The forearm works close to the steam. It has an opening on each side, and each cover needs a seal to the casting; use one design for both.

Origin at the wrist centre, x toward the tool, z up, on the flat rim.
- Outer outline: a band round circles of radius 5 at (-229, ±43), radius 40 at (-110, ±8) and radius 41.5 at (0, 0).
- The casting's window is a band round radius 6 at (-216.5, ±32.5), radius 30.5 at (-110, ±8) and radius 32 at (0, 0). On the side of the wrist's gear, its square end is milled out to x = -224 between z = ±34.
- Sleeves 5.5 mm across hold a gap of 1 mm at (-226, ±40.5), (-111, ±40.5), (0, ±36) and (36, 0). The first four stand on bosses of the casting, 10.5 mm across and level with the rim.
- The cover presses on the seal with an edge 2.5 mm wide along the outer outline, and with the solid wells round its sleeves.

That makes 3,000 pieces a year for 1,500 robots.

Rim, window and sleeves are all symmetrical about the forearm's axis, so one flat piece fits both sides either way up. It is cut by steel-rule die from closed-cell EPDM, chosen because steam can't soak into it. The sheet is 1.5 mm, and the 1 mm gap squeezes it by a third under the cover's edge and round the sleeves.

The outside follows the given band, 275.5 mm long and 96 wide. The inside follows the window's band but is 0.5 mm smaller all round, so the whole rim is covered. That makes the strip 10 mm wide along the sides and 12 across the square end.

Holes of 6 mm pass the sleeves. At the round end, where the sleeves stand 5.5 mm from the edge, 2.5 mm of foam remain outside. Rounds of 12 mm keep at least 3 mm on the window's side. At the square end metal backs all of that, but only 2.25 mm on the bosses at (-111, ±40.5), and about 1 mm at the round end, which is the seal's weak spot against water that comes down a screw.

The model, in CadQuery:

```python
"""Forearm gasket. The casting's rim is at y = 51 here, not at 0; the sheet lies on it, toward +y."""

from math import acos, atan2, cos, degrees, dist, radians, sin
import cadquery as cq

FORE_LENGTH = 335
FOAM = 1.5


def polar(r, angle, centre=(0, 0)):
    return centre[0] + r * cos(radians(angle)), centre[1] + r * sin(radians(angle))


def paired(places):
    """Places, and their twins across the first axis."""
    return [*places, *[(u, -v, *rest) for u, v, *rest in reversed(places) if v]]


def inset(circles, by):
    return [(u, v, r - by) for u, v, r in circles]


def wrap(circles):
    """Start, middle and end of each arc of a band drawn anticlockwise round circles."""
    normals = [degrees(atan2(b[1] - a[1], b[0] - a[0]) - acos((a[2] - b[2]) / dist(a[:2], b[:2]))) for a, b in zip(circles, [*circles[1:], circles[0]])]
    arcs = []
    for k, (u, v, r) in enumerate(circles):
        sweep = (normals[k] - normals[k - 1]) % 360
        arcs.append([polar(r, normals[k - 1] + sweep * part, (u, v)) for part in (0, 0.5, 1)])
    return arcs


def outline(face, circles):
    """That band as a wire on a face."""
    arcs = wrap(circles)
    band = face.moveTo(*arcs[-1][2])
    for start, middle, end in arcs:
        band = band.lineTo(*start).threePointArc(middle, end)
    return band.close()


ELBOW_FRONT = 100
FORE_END = ELBOW_FRONT + 1 - FORE_LENGTH
FORE_RIM = 51
FORE_FLANGE = 9.5
FORE_OUTLINE = paired([(FORE_END + 5, -43, 5), (-110, -8, 40), (0, 0, 41.5)])
FORE_SCREWS = paired([(-226, -40.5), (-111, -40.5), (0, -36), (36, 0)])
FORE_WINDOW = paired([(FORE_END + 17.5, -32.5, 6), *inset(FORE_OUTLINE[1:3], FORE_FLANGE)])
LIMITER_D = 5.5
face = cq.Workplane("XZ", origin=(0, FORE_RIM, 0))  # normal is -y, so the sheet is extruded by -FOAM
outside = FORE_OUTLINE
inside = inset(FORE_WINDOW, 0.5)
screws = FORE_SCREWS

bosses = face.pushPoints(screws).circle(12 / 2).extrude(-FOAM)
window = outline(face, inside).extrude(-FOAM).cut(bosses)
holes = face.pushPoints(screws).circle((LIMITER_D + 0.5) / 2).extrude(-FOAM)

sheet = outline(face, outside).extrude(-FOAM).cut(window).cut(holes)

result = sheet
```
